A delivery robot's rear castors are taller than its floor plate is high, so each needs a carrier that stands over a hole in that plate. Design the carrier.

Datum: the castor's swivel axis, and the top of the floor plate.
- The castor's top plate, 77 × 67 mm, bolts on from below with its upper face 56 mm above the datum. Four M8 bolts, 61.5 mm apart lengthwise and 51.5 mm crosswise.
- The hole in the floor plate is 136 mm across, centred on the axis.
- The floor plate has M6 threads at ±11 mm lengthwise and ±85 mm crosswise.
- The castor swivels freely through a full turn, sweeping a radius of 59 mm.
- Worst load: 600 N upward at the wheel, 20 mm off the swivel axis in any direction: half the laden robot on one wheel at a sill.
- Wet floors, cleaning agents.
- 4,000 a year.

The carrier has to bridge a 136 mm hole and lift the castor's seat by 56 mm. A top hat bent from one 3 mm steel strip does both with four bends and no welding.

The legs stand 1 mm outside the hole's edge, which keeps the span short. The wheel pushes the crown up, so the legs pull at the feet, and the M6 screws hold these down on the floor plate. The crown is 86 mm wide to take the castor's plate, and the legs and feet narrow to 42 mm, enough for two M6 screws each.

At the bolt rows the crown keeps 86 − 2 × 9 = 68 mm of width. When the wheel points toward one leg, that leg takes 600 × 90.5 / 141 = 385 N. It stands 44.75 mm away, so the stress is 17,200 / (68 × 3² / 6) = 169 MPa if the legs hold no moment. S235 carries that, and the castor's own plate stiffens the spot. The foot's screws sit 14.5 mm outside the leg's middle, so the foot bends at their holes with 385 × 14.5 / ((42 − 2 × 6.6) × 3² / 6) = 129 MPa, which S235 carries too. The foot's edge pries 8.5 mm beyond the screws, so the two share 385 × 23 / 8.5 = 1,040 N, a light load for M6. The 6.6 mm holes in the feet allow for the bends' scatter. Powder coat protects the cut edges.

CAD program (CadQuery, mm):

```python
"""Castor bracket. The origin lies on the swivel axis at ground level, under the wheel; the top of the floor plate is at z = PLATE_Z."""

import cadquery as cq

CLEAR = {3: 3.4, 4: 4.5, 5: 5.5, 6: 6.6, 8: 9}
PLATE_Z = 44
CASTOR_WELL, BRACKET_T, CASTOR_FEET = 136, 3, [(x, y) for x in (-11, 11) for y in (-85, 85)]
CASTOR_H = 100  # total height, floor to plate top
CASTOR_HX = 61.5  # bolt holes apart, along the plate's length
CASTOR_HY = 51.5  # bolt holes apart, along its width


def both_sides(points):
    """A half outline at +y, closed by its mirror image."""
    return [*points, *((x, -y) for x, y in points[::-1])]


t = BRACKET_T
inner = CASTOR_WELL / 2 + 1
outer = inner + t

# The bent sheet: inner bend radius t, outer 2 * t
sheet = (
    cq.Workplane("YZ")
    .moveTo(0, CASTOR_H)
    .lineTo(inner - t, CASTOR_H)
    .tangentArcPoint((inner, CASTOR_H - t), relative=False)
    .lineTo(inner, PLATE_Z + 2 * t)
    .tangentArcPoint((inner + 2 * t, PLATE_Z), relative=False)
    .lineTo(97, PLATE_Z)
    .lineTo(97, PLATE_Z + t)
    .lineTo(outer + t, PLATE_Z + t)
    .tangentArcPoint((outer, PLATE_Z + 2 * t), relative=False)
    .lineTo(outer, CASTOR_H - t)
    .tangentArcPoint((outer - 2 * t, CASTOR_H + t), relative=False)
    .lineTo(0, CASTOR_H + t)
    .close()
    .extrude(50, both=True)
    .mirror("XZ", union=True)
)

outline = (
    cq.Workplane("XY")
    .polyline(both_sides([(43, 40), (21, 58), (21, 93.5), (-21, 93.5), (-21, 58), (-43, 40)]))
    .close()
    .extrude(200)
    .edges("|Z")
    .fillet(5)
)

result = (
    sheet.intersect(outline)
    .faces(">Z")
    .workplane(origin=(0, 0, 0))
    .rarray(CASTOR_HX, CASTOR_HY, 2, 2)
    .hole(CLEAR[8])
    .faces(">Z")
    .workplane(origin=(0, 0, 0))
    .pushPoints(CASTOR_FEET)
    .hole(CLEAR[6])
)
```
